Design the plain bearing for a prosthetic elbow, one on each side of the arm: 240 a year.

The fixed pivot pin is stainless, with a 9.96 mm journal and a shoulder behind it. The moving strap is aluminium, with a 12 mm bore 6.5 mm long. The gap between the strap's inner face and the pin's shoulder is 1.1 mm, and the bearing has to locate the forearm sideways there. At the bore's far end is a recess whose floor stops a push button, so nothing may stand above that floor.

The wearer swings the elbow by hand through 130°, slowly and many times a day. When 25 N m comes on the locked joint, each bearing sees roughly 300 N across the pin. Expect grease, some sweat and no regular maintenance.

Slow swinging under modest load suits a greased bronze bush on a steel pin. At 300 N the pressure is 300 / (10 × 6.3) = 4.8 MPa, which is low for phosphor bronze.

Seat, flange and bore are turned in one chucking so that they run true to each other; the thrust face follows in a second. The bore is 10 mm, 0.04 mm over the journal. The outside is 12.03 mm and is pressed into the strap. The press may close the bore slightly, so the fit is tried on the pin after assembly.

A flange 15 mm across and 1 mm thick keeps the aluminium strap off the steel shoulder and leaves 0.1 mm of side play. The body is 6.3 mm long and ends 0.2 mm below the recess floor, so the button lands on the strap.

CAD program (OpenSCAD, mm):

```openscad
// Pivot bush.

$fn = 96;

LEAD_IN = 0.3;
JOURNAL_D = 10;
LOCK_TRAVEL = 4.5;
STRAP_T = 5.5;
CAP_H = 2.5;
STRAP_HUB = [16, 8];
STRAP_RECESS = [24.6, CAP_H + LOCK_TRAVEL];
BUSH_D = 12;
BUSH_FLANGE = [15, 1];

BUSH_L = STRAP_HUB[1] + STRAP_T - STRAP_RECESS[1] - 0.2;
BUSH_R = BUSH_D / 2 + 0.015;
BUSH_OUTLINE = [
    [BUSH_FLANGE[0] / 2, -BUSH_FLANGE[1]],
    [BUSH_FLANGE[0] / 2, 0],
    [BUSH_R, 0],
    [BUSH_R, BUSH_L - 0.6],
    [BUSH_R - 0.2, BUSH_L]
];

// Revolves half a section about Z, from points [radius, z].
module turned(points) {
    rotate_extrude() polygon(points);
}

module bush(outline, diameter) {
    low = outline[0][1];
    high = outline[len(outline) - 1][1];
    r = diameter / 2;

    turned(concat(outline, [
        [r + LEAD_IN, high],
        [r, high - LEAD_IN],
        [r, low + LEAD_IN],
        [r + LEAD_IN, low]
    ]));
}

bush(BUSH_OUTLINE, JOURNAL_D);
```
